- Anchors the fixed end of a robot's corrugated hose in its holder. Two halves close round the hose.
- Datum: the hose's axis and the middle of the holder.
- Hose: 49 mm across its ribs, with grooves that reach in past 47 mm.
- Holder: a split clamp with a 60 mm bore; its faces lie up to 20 mm to each side of the middle. It squeezes the halves together and needs no other fixing to them.
- Load: up to 150 N along the hose, either way.
- The hose moves all day, so no edge may cut it.
- Surroundings: coolant mist and chips.
- Yearly: 3,000 halves for 1,500 robots.

A smooth clamp would have to squeeze a thin hose hard to hold 150 N. This sleeve grips by shape instead. It is a half-round channel with a cheek at each end, and the cheeks' 47 mm bore sits 1 mm deep in the hose's grooves. Less the radius of its edge, one cheek's flat bears on about π × 48.5 × 0.5 = 76 mm², so the pull presses with 2 MPa, which is little for PA6.

Between the cheeks the wall is 3 mm thick, from 54 to 60 mm across, and stands clear of the ribs. Outside, the cheeks rise to 68 mm and catch the holder's faces, so the pull goes on into the holder.

PA6 is tough and kind to the hose, but sharp edges would still chafe one that moves all day, so the four edges of the cheeks' 47 mm bore have a radius of 0.5 mm. Both halves are alike and come from one mould. The cheeks thin from 3 mm at the bore to 1.8 at the rim. A small flat on one end face takes the gate, away from the hose.

The part in build123d (millimetres):

```python
"""End sleeve half."""

from functools import cache
from types import SimpleNamespace as Sizes
from build123d import *

HOSE_GRIP = 47
HOLDER = Sizes(bore=60, wide=40, long=92, high=50, pitch=74, wall=3, cap=44, ear=4)
END_SLEEVE = Sizes(collar=68, nose=46, edge=0.5)  # edge: radius of the cheeks' bore edges, which spares the hose
GATE_PAD = Sizes(beside=4, size=(1.5, 4, 2.4))


def outline(points, plane=Plane.XY):
    """A sketch through points (u, v) or (u, v, corner radius)."""
    flat = [p[:2] for p in points]
    if sum(a[0] * b[1] - a[1] * b[0] for a, b in zip(flat, flat[1:] + flat[:1])) < 0:
        flat.reverse()
    with BuildSketch(plane) as sketch:
        Polygon(*flat, align=None)
        for u, v, radius in (p for p in points if len(p) > 2):
            fillet(sketch.vertices().sort_by_distance((u, v, 0))[0], radius)
    return sketch.sketch


def half_shell(profile):
    """The upper half of a ring about x, from a profile of (x, radius)."""
    revolve(outline(profile), Axis.X, 180)


def end_sleeve_profiles():
    """A channel that the holder closes round; its cheeks sit in the hose's grooves."""
    x, r, out, collar = HOLDER.wide / 2, HOSE_GRIP / 2, HOLDER.bore / 2, END_SLEEVE.collar / 2
    sides = [(-x - 3, r, END_SLEEVE.edge), (-x, r, END_SLEEVE.edge), (-x + 0.5, out - 3)], [(-x - 2.2, collar), (-x - 0.4, collar), (-x, out)]
    return [side + [(-p[0], *p[1:]) for p in side[::-1]] for side in sides]


def gate_pad(x, r):
    """A small flat on the collar's end face, beside the bore, from which the gate is cut."""
    with Locations((x, r + GATE_PAD.beside, 0)):
        Box(*GATE_PAD.size, align=(Align.MIN, Align.CENTER, Align.MIN))


@cache
def make_end_sleeve_half():
    inside, outside = end_sleeve_profiles()
    with BuildPart() as half:
        half_shell(inside + outside[::-1])
        gate_pad(*inside[0][:2])
    return half.part


result = make_end_sleeve_half()
```
